Design the piece that takes 125 A from a cable lug to the moving contacts of a switch pole. Measure from the rotor axis and the pole's middle: x forward, y up, z to the left seen from the front.

- Lug: up to 50 mm2, on an M8 bolt at y = 73.5, against a face at x = 6. The space ends at y = 92.5.
- Contacts: at ON, two parallel blades 10 mm wide grip a 3 mm thickness centred on z = 6.8, with 20 N each. They point 101 degrees up from x and end at radius 25.5. The rotor needs radius 18.3.
- The way out is a slot of 20.2 x 3.2 mm at y = 49 to 51, centred on x = 4.5, z = 0.
- An 8 mm tube along z, at x = -10, y = 34.5, and a ledge with its top at y = 34.45 (z below 0) can hold the piece.
- Current density: 3.5 A/mm2 at most, except over the last 15 mm to the contacts.
- Make 80,000 a year.

The lug lies flat across the pole, while the blades need a plate at right angles to it. One fold in 3 mm copper gives both without a joint that could heat up. The piece is stamped in a progressive die and silver plated, so that the contact faces keep a low resistance.

- The palm is 20 x 3 mm, or 125 / 60 = 2.1 A/mm2, with an 8.4 mm hole for the bolt.
- Above the fold it narrows to 12.3 x 3 mm: 3.4 A/mm2, still inside the limit.
- The fold is 19 mm long, with an inside radius of one thickness, 3 mm.
- The knife starts at radius 19, clear of the rotor, and the blades overlap it by about 6.5 mm. It is 7.5 mm wide at the tip and about 8 mm at the fold's lower end, and so runs at 5.2 to 5.6 A/mm2 there.
- A shoulder on the knife hooks under the tube, so a pull on the cable can't draw the terminal out. The palm's lower edge stands on the ledge.

The part in FreeCAD (millimetres):

```python
"""Terminal."""

import math

import FreeCAD as App
import Part
from FreeCAD import Vector

MID = 83.5                      # half the span over the terminals
BAR_T, BAR_W, BAR_R, LUG_HOLE, LUG_Y = 3, 20, 3, 8.4, 73.5
PALM_END = 34.5
FOLD = (27, 46)
KNIFE = 6.8
KNIFE_TIP = 19
KNIFE_OUT = KNIFE + BAR_T / 2
FOLD_START = KNIFE_OUT - BAR_T - BAR_R


def outline(points):
    """Sketches a face through corners (x, y) or (x, y, radius)."""
    corners = [Vector(p[0], p[1], 0) for p in points]
    arcs, ends = [], []
    for i, p in enumerate(points):
        corner = corners[i]
        if len(p) == 2:
            arcs.append(None)
            ends.append((corner, corner))
            continue
        r = p[2]
        u = (corners[i - 1] - corner).normalize()
        v = (corners[(i + 1) % len(corners)] - corner).normalize()
        half = u.getAngle(v) / 2
        start = corner + u * (r / math.tan(half))
        end = corner + v * (r / math.tan(half))
        middle = corner + (u + v).normalize() * (r / math.sin(half) - r)
        arcs.append(Part.Arc(start, middle, end).toShape())
        ends.append((start, end))

    edges = []
    for i, arc in enumerate(arcs):
        if arc:
            edges.append(arc)
        edges.append(Part.LineSegment(ends[i][1], ends[(i + 1) % len(ends)][0]).toShape())
    return Part.Face(Part.Wire(edges))


def quarter_bend(radius, thick, width):
    """A bend about the Y axis, from below the origin round to +X."""
    section = Part.Face(Part.makePolygon([
        Vector(0, 0, -radius - thick),
        Vector(0, width, -radius - thick),
        Vector(0, width, -radius),
        Vector(0, 0, -radius),
        Vector(0, 0, -radius - thick),
    ]))
    return section.revolve(Vector(0, 0, 0), Vector(0, -1, 0), 90)


PALM = [(FOLD_START, FOLD[1]), (FOLD_START, FOLD[1] + 2.6, 1), (BAR_W / 2, FOLD[1] + 2.6, 0.5), (BAR_W / 2, MID, 0.5), (-BAR_W / 2, MID, 0.5),
        (-BAR_W / 2, PALM_END, 1.5), (0.7, PALM_END, 1), (0.7, FOLD[0]), (FOLD_START, FOLD[0])]
TERMINAL_KNIFE = [(6, FOLD[0]), (6, KNIFE_TIP, 2.5), (13.5, KNIFE_TIP, 2.5), (15.8, 29.4, 1.5), (11.9, 31.8, 3), (11.9, FOLD[1], 1.5), (6, FOLD[1])]


def make_terminal():
    """Palm 20 x 3 with a hole for an M8 lug bolt.

    X is the brief's z and Y its y; Z runs backward from the palm's front face, which is at the brief's x = 6.
    """
    palm = outline(PALM).extrude(Vector(0, 0, BAR_T))
    palm = palm.cut(Part.makeCylinder(LUG_HOLE / 2, BAR_T + 2, Vector(0, LUG_Y, -1)))

    bend = quarter_bend(BAR_R, BAR_T, FOLD[1] - FOLD[0])
    bend.translate(Vector(FOLD_START, FOLD[0], BAR_T + BAR_R))

    # the knife stands upright: its outline's x runs along Z
    knife = outline(TERMINAL_KNIFE).extrude(Vector(0, 0, BAR_T))
    knife.Placement = App.Placement(Vector(KNIFE_OUT, 0, 0), App.Rotation(Vector(0, 1, 0), -90))

    return palm.multiFuse([bend, knife]).removeSplitter()


result = make_terminal()
Part.show(result)
```
